Customers' tools bolt to this part, the last link of our robot arm. The tool side is ISO 9409-1-40-4-M6: 50 mm outside, a 25 mm recess, four M6 threads on a 40 mm circle at 45°, and a 6 mm pin hole on the same circle at 0°.

On the other side is the last reducer's output: a disc 42 mm across with six M3 threads on a 34 mm circle, at 75°, 105°, 165°, 195°, 255° and 285°. The reducer's fixed nose, 50 mm across, stands 3 mm behind the output's face and must not be touched.

Loads are 8 kg of tool, 18 N m of twist and 29 N m of tilt at peak. Tools are changed often. A 4 mm blade, laid in a slot of the fixed wrist 90° clockwise from the pin as seen from the tool, must find the joint's zero here. The reducer's square flange, 28 mm from the axis to each side, lies between the two slots, so the blade needs a tongue that reaches in to each. 400 a year.

Frequent tool changes wear threads, so the flange is steel 42CrMo4, turned from both sides and blackened, not aluminium.

It is 12 mm thick. At the back a 42 mm recess, 2 mm deep, centres it on the reducer's output and still leaves 1 mm to the fixed nose. In front the 25 mm recess is 4 mm deep, so 6 mm of metal stays in the middle, and the M6 threads keep at least 10 mm.

Six M3 screws hold it from the front, with heads sunk 4 mm so that the tool's face lies flat. At 3.5 kN each and friction of 0.12 they carry 6 × 3.5 × 0.12 × 17 = 43 N m, against 18 N m of twist. The reducer's pattern keeps their counterbores 4 mm from the M6 threads.

The pin hole is reamed 6 mm deep. A 4 mm slot for the zero blade runs through the rim 90° from it. Its sides are parallel and its floor is flat, 23 mm from the axis, which leaves 2 mm of metal to the recess at the back. A half-round groove of that depth would be 4 mm wide only at its mouth, and a flat 4 mm blade would stay outside. The fixed wrist's slot has parallel sides only 0.5 mm deep before its round end; the wrist body's designer is asked to make them 2 mm deep, so that the blade is held there too.

The part in OpenSCAD (millimetres):

```openscad
/* Tool flange. */

$fn = 96;
eps = 0.01;

CLEAR = 3.4;  // M3 clearance
LEAD = 0.5;  // lead-in chamfer of seats and spigots
MARK = 4;  // each joint has a notch of this width on both of its links; at the joint's zero a blade drops into the pair
POINT = 140;  // drill point

function polar(r, angle) = [r * cos(angle), r * sin(angle)];
function ring(pcd, count, start = 0) = [for (k = [0 : count - 1]) polar(pcd / 2, start + 360 * k / count)];

TWIST_OUTPUT = 42;
TWIST_OUTPUT_DEPTH = 2;
TWIST_OUTPUT_RING = [for (a = [75, 105, 165, 195, 255, 285]) polar(17, a)];
FLANGE_D = 50;
FLANGE_THICK = 12;
FLANGE_RECESS = [25, 4];  // diameter, depth
FLANGE_RING = ring(40, 4, 45);
FLANGE_DOWEL = [20, 0];
TOOL_PIN = [6, 12];  // diameter and length of the diamond pin that clocks the tool; the flange's recess centres it
FLANGE_TAP = 6;
FLANGE_DOWEL_DEPTH = 6;
FLANGE_SINK = [6, 4];  // a counterbore's diameter, depth

function point_of(d) = d / 2 / tan(POINT / 2);

// The holes go down from z = 0.
module drilled(d, depth, sink) {
    translate([0, 0, -depth - 0.5])
        cylinder(d = d, h = depth + 1.5);
    translate([0, 0, -sink[1]])
        cylinder(d = sink[0], h = sink[1] + 1);
}

module reamed(d, depth) {
    pilot_depth = depth + 1;  // how deep the drill's full diameter goes under a reamed hole
    rotate_extrude()
        polygon([
            [0, 1],
            [d / 2, 1],
            [d / 2, -depth],
            [d / 2 - 0.1, -depth],
            [d / 2 - 0.1, -pilot_depth],
            [0, -pilot_depth - point_of(d - 0.2)]
        ]);
}

module tapped(m, depth) {
    translate([0, 0, -depth - eps])
        cylinder(d = m, h = depth + eps + 1);
}

module blank() {
    rotate_extrude($fn = 192)
        polygon([
            [0, TWIST_OUTPUT_DEPTH],
            [TWIST_OUTPUT / 2, TWIST_OUTPUT_DEPTH],
            [TWIST_OUTPUT / 2, LEAD],
            [TWIST_OUTPUT / 2 + LEAD, 0],
            [FLANGE_D / 2 - LEAD, 0],
            [FLANGE_D / 2, LEAD],
            [FLANGE_D / 2, FLANGE_THICK - LEAD],
            [FLANGE_D / 2 - LEAD, FLANGE_THICK],
            [FLANGE_RECESS[0] / 2 + LEAD, FLANGE_THICK],
            [FLANGE_RECESS[0] / 2, FLANGE_THICK - LEAD],
            [FLANGE_RECESS[0] / 2, FLANGE_THICK - FLANGE_RECESS[1]],
            [0, FLANGE_THICK - FLANGE_RECESS[1]]
        ]);
}

module flange() {
    difference() {
        blank();

        translate([0, 0, FLANGE_THICK]) {
            for (p = FLANGE_RING)
                translate(p) tapped(FLANGE_TAP, FLANGE_THICK);
            translate(FLANGE_DOWEL)
                reamed(TOOL_PIN[0], FLANGE_DOWEL_DEPTH);
            for (p = TWIST_OUTPUT_RING)
                translate(p) drilled(CLEAR, FLANGE_THICK, FLANGE_SINK);
        }

        // the zero slot, through the rim: its sides are parallel and its floor is flat, so that a flat blade enters
        translate([-MARK / 2, -FLANGE_D / 2 - 1, -1])
            cube([MARK, FLANGE_D / 2 + 1 - 23, FLANGE_THICK + 2]);
    }
}

flange();
```
